- Holds up the shoulder of a mobile robot's plastic cover, and takes one of its screws.
- It starts from the top edge of an upright steel web, 5 mm thick.
- The M4 screw's axis is 110 mm out from the web's outer face.
- The cover's underside lies 6 mm above the web's top edge.
- Inside the web, a moving skirt passes 6 mm from the web's inner face.
- Load: somebody leaning on the cover, 200 N at the screw.
- The cover's screws come out at each larger repair, and nobody can reach beneath with a spanner.
- Four in each robot, 1200 a year.

This is a small cantilever, 110 mm long. A strip of S355, 30 x 6 mm, lies on the web's edge and is welded there. Under 200 N it sees 200 x 110 / 180 = 122 MPa and dips 0.8 mm, which the cover follows.

The 6 mm also fills the height between web and cover, so the strip stays flat and needs no bend. It gives an M4 thread 1.5 diameters of depth, so there is no loose nut. The thread is cut after welding, when heat can no longer spoil it.

The inner end stops flush with the web's inner face, clear of the skirt. The outer corners are rounded to 9 mm. The end runs 15 mm past the screw.

CAD program (build123d, mm):

```python
"""Side tab."""

from functools import cache
from build123d import *

SIDE_TAB_X = 339
WEB_X = 224
TAB_T, TAB_W = 6, 30
UP = (Align.CENTER, Align.CENTER, Align.MIN)


def boss(d, z0, z1, points=((0, 0),), mode=Mode.ADD):
    with Locations(*[(x, y, z0) for x, y in points]):
        Cylinder(d / 2, z1 - z0, align=UP, mode=mode)


def holes(d, z0, z1, points=((0, 0),)):
    boss(d, z0, z1, points, Mode.SUBTRACT)


def rounded(corners, plane=Plane.XY):
    """A polygon of (x, y) or (x, y, radius)."""
    with BuildSketch(plane) as outline:
        with BuildLine():
            Polyline(*[c[:2] for c in corners], close=True)
        make_face()
        for x, y, r in (c for c in corners if len(c) > 2):
            fillet(outline.vertices().sort_by_distance((x, y))[0], r)
    return outline.sketch


def tab(reach):
    """Carries the shell's shoulder; the screw is at the origin."""
    with BuildPart() as piece:
        extrude(rounded([(-reach, -TAB_W / 2, 2), (TAB_W / 2, -TAB_W / 2, 9), (TAB_W / 2, TAB_W / 2, 9), (-reach, TAB_W / 2, 2)]), TAB_T, dir=(0, 0, 1))
        holes(4, 0, TAB_T)
    return piece.part


@cache
def make_side_tab():
    return tab(SIDE_TAB_X - WEB_X)


result = make_side_tab()
```
